- Stops dusty air from slipping past the filter frame in a robot vacuum cleaner's dirt box.
- The frame's body measures 50 by 124 mm, with 2 mm corners. The box round it is 53.8 by 127.8 mm inside, with 4 mm corners, so a gap of about 1.9 mm runs all round.
- Over the gap the frame has a flange, 53.4 by 127.4 mm. Below it there is free height.
- Air is drawn upward through the filters.
- The owner lifts frame and filters out with a fingertip to clean them, and pushes them back.
- Fine dust, now and then a rinse.
- One per robot, 30,000 a year.

The gap is upright, so the seal works sideways against the box wall, and doesn't depend on how hard the frame is held down. Suction pulls the ring up against the flange, which backs it.

I use soft polyurethane foam with a skin. The skin lies on the sheet's flat faces, across the air's way up through the ring, and lets less air through than a cut face. The edge that rubs on the box wall is cut, so the skin doesn't help it to slide. The ring starts out 2.6 mm wide in a gap of 1.9 mm, so it is squeezed by about a quarter. At that squeeze the foam presses with 4 kPa. Over some 360 mm of length and 2 mm of height that makes only 3 N. Even with a friction coefficient of 1 at the cut edge the drag is no more than that, so a fingertip can still lift the frame.

Inside, the ring matches the frame at 50 by 124 mm and is glued to it; outside it is 55.2 by 129.2 mm. It is 2 mm thick, and one steel-rule die cuts it from sheet.

CAD program (CadQuery, mm):

```python
"""Filter seal."""

import cadquery as cq

WALL = 2
BAY_X = 59
BOX_X = 115
BOX_Y = 64
FILTER_IN = 2
FILTER_SEAL_H = 2


def box_plan(by=0):
    """The debris box from above."""
    x0, x1 = BAY_X + WALL - by, BOX_X + by
    return (
        cq.Sketch()
        .push([((x0 + x1) / 2, 0)])
        .rect(x1 - x0, 2 * (BOX_Y + by))
        .reset()
        .vertices()
        .fillet(4 + by)
        .reset()
    )


thickness = FILTER_SEAL_H

opening = cq.Workplane("XY").placeSketch(box_plan(-FILTER_IN)).extrude(thickness)

result = cq.Workplane("XY").placeSketch(box_plan(0.6)).extrude(thickness).cut(opening)
```
